A mower's cutter motor hangs in a cup that moves up and down through a well in the chassis floor, and the gap between them has to stay watertight. On their common axis, the well has a 56 mm inside radius and a top rim 2.9 mm wide, against which a plate clamps with a gap of 1.6 mm. The cup is up to 40 mm in radius; at its foot a second gap of 1.6 mm, from radius 34.3 to 39, clamps the other end. With the cup in mid-position the rim is 51.6 mm above the lower gap's floor, and the cup travels 20 mm each way from there. Grass sap, mud, hose jets and frost act from below. The height changes a few times a season. One per mower, 30,000 a year.

A sliding seal would scrape on dried grass, so a folding wall does the job. EPDM of 40 Shore A stands weather and stays soft in frost.

Both ends are flanges 2 mm thick, squeezed by 0.4 mm in their gaps. Between them the wall makes four folds, with its middle between radius 43.6 and 51.4, clear of both cup and well. Each of the eight flanks is 9.9 mm long, 79 mm together. At the lowest setting the flanges are 69.6 mm apart, so the wall unfolds without being stretched. At the highest, 29.6 mm remain, and eight flanks of 1.1 mm need only a third of that.

It is pressed round a core and stripped off it. The widest fold on the core, 50.5 mm in radius, passes a 42.7 mm opening, an 18 % stretch that this rubber takes easily.

The part in OpenSCAD (millimetres):

```openscad
// Bellows, drawn with the cup in mid-position.
//
// Z is the common axis of well and cup, and z = 0 is the ground, 70.4 mm under the lower gap's floor.

$fn = 192;

WELL = [56, 122];  // inside radius and top of the well in the chassis floor
CUP_R = 40;
SHIELD_Z = 70.4;
BELLOWS_R = [43, 52];

// (radius, z) along the middle of the bellows' wall.
function bellows_folds() =
    let (low = SHIELD_Z + 2, high = WELL[1] - 1)
    [for (k = [0:8]) [BELLOWS_R[k % 2] + (k % 2 == 0 ? 0.6 : -0.6), low + (high - low) * k / 8]];

module bellows() {
    folds = bellows_folds();
    foot = SHIELD_Z;
    top = WELL[1];
    inner = [for (p = folds) [p[0] - 0.9, p[1]]];
    outer = [for (p = folds) [p[0] + 0.9, p[1]]];

    rotate_extrude()
        polygon(concat(
            [[CUP_R - 5.4, foot], [outer[0][0], foot]],
            outer,
            [
                [outer[8][0], top],
                [WELL[0] + 3.5, top],
                [WELL[0] + 3.5, top + 2],
                [inner[8][0], top + 2]
            ],
            [for (k = [8:-1:0]) inner[k]],
            [[CUP_R - 5.4, foot + 2]]
        ));
}

bellows();
```
